The index finger of a powered prosthetic left hand swings on a 6 mm axle that it shares with the other fingers and must turn with it. The axle has a cross hole at mid-knuckle for a pin of 2 mm diameter and 16 mm length. Seen along the axle, the grip-side end of this hole points 47.5° from the line to the fingertip. Measured from its own centreline at the knuckle, the middle finger sits 20 mm to one side, up to 15 mm wide, with its tip leaning a further 5.5 mm the same way; a 5.6 mm frame lug stands midway between them. The hand's shell leaves a round space of 19 mm diameter about the axle.

The thumb closes with its tip about 20 mm to the middle finger's side. Grip force can reach 17 N at this one fingertip, some 68 mm from the axle. A 1 mm rubber sleeve is rolled on from 18 mm outward. Make two a year, for indoor use.

A finger is all curves and carries little, so I print it solid in PA12 powder.

The knuckle is a drum of 18 mm diameter and 14 mm width. That leaves 6 mm to the next knuckle, enough for the 5.6 mm lug, and 0.5 mm to the shell. It has a reamed 6 mm bore and a 2 mm cross hole for a pin that ties it to the axle. At 17 N x 68 mm = 1.16 N m, the pin presses on the nylon with about 10 MPa.

From there the finger runs 68 mm to a domed tip and bows away from the grip, so that the hand closes round an object. Its slimmest stretch near the knuckle, about 12 x 16 mm, sees roughly 3.5 MPa.

The tip leans 10 mm toward the middle finger to meet the thumb. More would make the fingers rub: with both sleeves on, about 1 mm is left between them at mid-length.

The part in CadQuery (millimetres):

```python
"""Index finger."""

import math
import cadquery as cq

GRASP_RANGE = (-0.5, 37)
KNUCKLE_D = 18
KNUCKLE_W = 14
FINGER_ROWS = ((0, -5.5, 5.5, -5, 6), (8, -5.9, 5.9, -5, 11), (18, -7.3, 7.3, -2, 14), (30, -7.5, 7.5, 0, 16), (42, -7, 7, 0, 15), (54, -6.6, 6.6, -2, 12), (68, -6, 6, -6, 7))
TIP_R = 6
FINGERS = {"Index finger": (1, -10), "Middle finger": (1, -5.5), "Ring finger": (0.97, -1), "Little finger": (0.88, 3.5)}
FINGER_SET = 61


def section(x, y0, y1, z0, z1, mid, n=2.3):
    """The outline across X at x: y0 to y1 wide at height mid, z0 to z1 high. n: 2 an ellipse, 3 full, 6 nearly square."""
    y, half, edges = (y0 + y1) / 2, (y1 - y0) / 2, []
    for high in (z1 - mid, z0 - mid):
        fine = []
        for k in range(401):
            t = k * math.pi / 400
            rise = abs(math.sin(t)) ** (2 / n) if 0 < k < 400 else 0
            fine.append(cq.Vector(x, y + half * math.copysign(abs(math.cos(t)) ** (2 / n), math.cos(t)), mid + high * rise))
        run = [0]
        for a, b in zip(fine, fine[1:]):
            run.append(run[-1] + (b - a).Length)
        points = [fine[0]]
        for k in range(1, 12):
            s = run[-1] * k / 12
            i = sum(r <= s for r in run) - 1
            points.append(fine[i] + (fine[i + 1] - fine[i]) * ((s - run[i]) / (run[i + 1] - run[i])))
        points.append(fine[-1])
        ways = [cq.Vector(0, 0, math.copysign(run[-1] / 12, way * high)) for way in (1, -1)]
        edges.append(cq.Edge.makeSpline(points, tangents=ways, parameters=list(range(13)), scale=False))
    return cq.Wire.assembleEdges(edges)


def rounded(s, depth):
    """Rows that close the end s with a dome over depth."""
    x, y0, y1, z0, z1, mid = s
    y, out = (y0 + y1) / 2, []
    for f in (0.12, 0.2, 0.3, 0.4, 0.5, 0.6, 0.7, 0.8, 0.87, 0.93, 0.97, 0.99, 1):
        out.append((x - depth * (1 - math.sqrt(1 - f * f)), y + (y0 - y) * f, y + (y1 - y) * f, mid + (z0 - mid) * f, mid + (z1 - mid) * f, mid))
    return out


def even(rows, count=20):
    """Rows at even steps, on curves that pass through the given ones and never overshoot them: a loft through uneven sections bulges."""
    steps = [math.hypot(b[0] - a[0], max(abs(v - u) for u, v in zip(a[1:5], b[1:5]))) for a, b in zip(rows, rows[1:])]
    rates = [[(v - u) / h for u, v in zip(a, b)] for a, b, h in zip(rows, rows[1:], steps)]
    slopes = [rates[0], *([2 * p * q / (p + q) if p * q > 0 else 0 for p, q in zip(a, b)] for a, b in zip(rates, rates[1:])), rates[-1]]
    out = []
    for i in range(count):
        s, k = i * sum(steps) / (count - 1), 0
        while k < len(steps) - 1 and s > steps[k]:
            s, k = s - steps[k], k + 1
        t, h = s / steps[k], steps[k]
        out.append([(1 + 2 * t) * (1 - t) ** 2 * a + t * (1 - t) ** 2 * h * p + t * t * (3 - 2 * t) * b + t * t * (t - 1) * h * q for a, b, p, q in zip(rows[k], rows[k + 1], slopes[k], slopes[k + 1])])
    return out


def body(rows):
    """A smooth solid along X through rows (x, y0, y1, z0, z1), square at its start and with a dome at its end."""
    rows = [(*r, (r[3] + r[4]) / 2) for r in rows]
    rows = even(rows[:-1] + rounded(rows[-1], TIP_R)[::-1])
    return cq.Workplane(obj=cq.Solid.makeLoft([section(*r) for r in rows]))


def digit(rows, hub_d, hub_w, pin_angle):
    """A finger or thumb along x from its hub on the y axis, bowed toward +z."""
    hub = cq.Workplane("XZ").circle(hub_d / 2).extrude(hub_w / 2, both=True).edges("%CIRCLE").fillet(1.5)
    bore = cq.Workplane("XZ").circle(6 / 2).extrude(hub_w / 2, both=True)
    pin = cq.Workplane("XY").circle(2 / 2).extrude(hub_d / 2 + 1, both=True).rotate((0, 0, 0), (0, 1, 0), pin_angle)
    return body(rows).union(hub).cut(bore).cut(pin)


def finger_rows(scale, lean):
    tip = FINGER_ROWS[-1][0]
    return [(x * scale, y0 * scale - lean * x / tip, y1 * scale - lean * x / tip, z0 * scale, z1 * scale) for x, y0, y1, z0, z1 in FINGER_ROWS]


def finger(scale, lean):
    return digit(finger_rows(scale, lean), KNUCKLE_D, KNUCKLE_W, GRASP_RANGE[1] / 2 - FINGER_SET)


result = finger(*FINGERS["Index finger"])
```
